We need the connector between a gas main and the shut-off valve of an insertion flowmeter. It is welded to the main's branch and carries the valve, and the meter's 15 mm probe slides through it on the same axis.

Take the valve's lower face as datum. Its Rp1/2 port is tapped 15 mm deep, then has a core of 18.63 mm down to a floor at 17 mm, where a 16 mm bore goes on. The taper joint is wrench-tight at 11 mm, but ISO 7-1 allows up to 15 mm.

The branch is tube of 25.4 x 1.65 mm, butt-welded. The weld may lie at most 30 mm from the datum, as the probe's reach is fixed. The probe ends in a full 15 mm disc with a square upper edge, which must not catch when it is drawn up.

Gas: 16 bar, 24 bar on test, -40 to 200 °C. Outdoors. 3,000 a year.

One end has to match a thin tube for welding and the other a half-inch valve port, with a clear way for the probe between them. I turn it from 316L bar, whose low carbon suits the weld.

- **Weld end:** 25.4 mm outside and 22.1 mm inside, so its 1.65 mm wall meets the branch's. On test it bears 2.4 x 25.4 / (2 x 1.65) = 18 MPa.
- **Bore:** 16 mm, as in the valve, leaves 0.5 mm all round the probe. A cone 4 mm long leads from 22.1 mm to it. A square step there could catch the disc at the probe's end on its way up.
- **Thread:** R1/2, 14 mm long, where the standard asks for 13.2 mm.
- **Nose:** 1 mm long and 18 mm across, so it enters the 18.63 mm core. At the deepest make-up it ends 16 mm in, 1 mm short of the floor.
- **Length:** the weld lies 24.5 mm from the valve's face.

The part in build123d (millimetres):

```python
"""Pipe base. Z points up into the valve, from 0 at the thread's small end; wrench-tight, the valve's lower face is at z = -11."""

from build123d import *

PIPE_M = 20.955
PIPE_TAPER, GAUGE_L = 1 / 16, 8.2
BORE = 16
NOSE_D = 18
NOSE_L = 1
BASE_D, BASE_NECK, BASE_L = 25.4, 16, 35.5
STUB_BORE, STUB_L = 22.1, 8  # weld end for tube of 1 x 0.065 inch


def section(*points):
    """Half section through (diameter, z) points, to revolve about z."""
    with BuildSketch(Plane.XZ) as half:
        Polygon(*[(d / 2, z) for d, z in points], align=None)
    return half.sketch


def taper_d(z):
    """The major diameter of R1/2 at z from its end."""
    return PIPE_M + (z - GAUGE_L) * PIPE_TAPER


def taper_end(bore, length, way):
    """From the bore's lead-in over the nose and along the thread."""
    nose = [(bore, 0.4 - NOSE_L), (bore + 0.8, -NOSE_L), (NOSE_D, -NOSE_L), (NOSE_D, 0)]
    return [(d, way * z) for d, z in (*nose, (taper_d(1.2), 1.2), (taper_d(length), length))]


with BuildPart() as base:  # its square end is butt-welded to a branch of the gas main
    revolve(section(*taper_end(BORE, BASE_NECK, -1), (BASE_D, -BASE_NECK - 2),
                    (BASE_D, -BASE_L), (STUB_BORE, -BASE_L), (STUB_BORE, STUB_L - BASE_L),
                    (BORE, STUB_L + 4 - BASE_L)), Axis.Z)

result = base.part
```
